Each stator tooth of a servo motor is wound with enamelled wire. This part sits on each end of the tooth, shapes the coil's turn and keeps it off the iron. Heights are from the stack's end, radii from the motor's axis.

- Tooth: 11 mm wide, from radius 35.5 to 52.5, with a 2 mm hole at radius 44 on its centre line.
- Wire: 1.44 mm over the enamel, 28 turns in three layers 1.48 mm apart. The first layer's centre runs 6.5 mm from the tooth's middle.
- The wire runs straight for 3 mm past the stack before it turns. The slot liner, a 0.25 mm film between wire and tooth, runs just as far.
- The winder needs a way to lead the wire in and out on the outer side.
- Room: radius 33 to 54.9, height 13.6 mm. The next tooth stands at 30°.
- 155 °C winding, varnish bath, flame-retardant.
- 480 000 a year.

The part is a bobbin end, so I mould it in glass-filled, flame-retardant PBT; the grade has to be proved at 155 °C.

The saddle is as wide as the tooth at its foot and ends in a half round of 5.46 mm radius, 8.8 mm high. That puts the first layer on a smooth arc once it has run its 3 mm straight.

Flanges 1.4 mm thick hold the coil at both sides. At 12.5 mm they reach the middle of the third layer and stay 1.1 mm under the height limit. The inner one is 17 mm wide, which leaves 1.2 mm to the next tooth's cap. Two notches in the outer flange guide the wire.

A solid saddle would sink and cool slowly, so two tapered pockets core it from below. The web left between them carries a 2.06 mm peg, 3 mm long with a lead-in, which presses into the tooth's hole. Everything draws along one axis, with 1° on the flanges.

The model, in CadQuery:

```python
"""Tooth end cap. The coil's former, on each end of a tooth."""

import cadquery as cq

TOOTH_W = 11
SHOE_Y, YOKE_Y = 35.5, 52.5  # the slot lies between these
CAP_PEG_Y = 44
PEG_D = 2
WIRE_D = 1.44
FIRST_LAYER = TOOTH_W / 2 + 1
CROWN_RISE = 3  # wire and liner run straight this far past the stack: 3.3 of creepage from wire to iron


def add_pegs(spots, length):
    """Pegs below z = 0, with a lead-in, tight in the laminations."""
    radius = PEG_D / 2 + 0.03
    peg = (
        cq.Workplane("XZ")
        .polyline([(0, 0), (radius, 0), (radius, 0.5 - length), (radius - 0.3, -length), (0, -length)])
        .close()
        .revolve(360, (0, 0), (0, 1))
        .val()
    )
    return cq.Workplane("XY").pushPoints(spots).eachpoint(lambda loc: peg.moved(loc))


CROWN_R, CROWN_TOP = TOOTH_W / 2 - 0.04, CROWN_RISE + FIRST_LAYER - WIRE_D / 2
CAP_FLANGE_T, CAP_H = 1.4, CROWN_RISE + 9.5

inner, outer, waist = SHOE_Y, YOKE_Y, CROWN_TOP - CROWN_R
cap = (
    cq.Workplane("XZ", origin=(0, inner - 0.5, 0))
    .moveTo(-TOOTH_W / 2, 0)
    .lineTo(TOOTH_W / 2, 0)
    .lineTo(CROWN_R, waist)
    .threePointArc((0, CROWN_TOP), (-CROWN_R, waist))
    .close()
    .extrude(inner - outer - 1)
)
for width, y in ((17, inner - CAP_FLANGE_T / 2), (19, outer + CAP_FLANGE_T / 2)):
    cap = cap.union(cq.Workplane("XY").center(0, y).rect(width, CAP_FLANGE_T).extrude(CAP_H, taper=1))

# notches that guide the winder's wire
cap = (
    cap.copyWorkplane(cq.Workplane("XY", origin=(0, 0, CAP_H)))
    .pushPoints([(-3.4, outer + 1), (3.4, outer + 1)])
    .rect(2.2, 4)
    .cutBlind(-3.5, taper=3)
)

for y in (CAP_PEG_Y - 5, CAP_PEG_Y + 5):  # cored from below
    cap = cap.cut(
        cq.Workplane("XY", origin=(0, y, 0))
        .rect(2 * 4.3, 2 * 3.8)
        .workplane(offset=CROWN_RISE + 3.7)
        .rect(2 * 2.8, 2 * 3.6)
        .loft(ruled=True)
    )
cap = cap.union(add_pegs([(0, CAP_PEG_Y)], 3))

result = cap
```
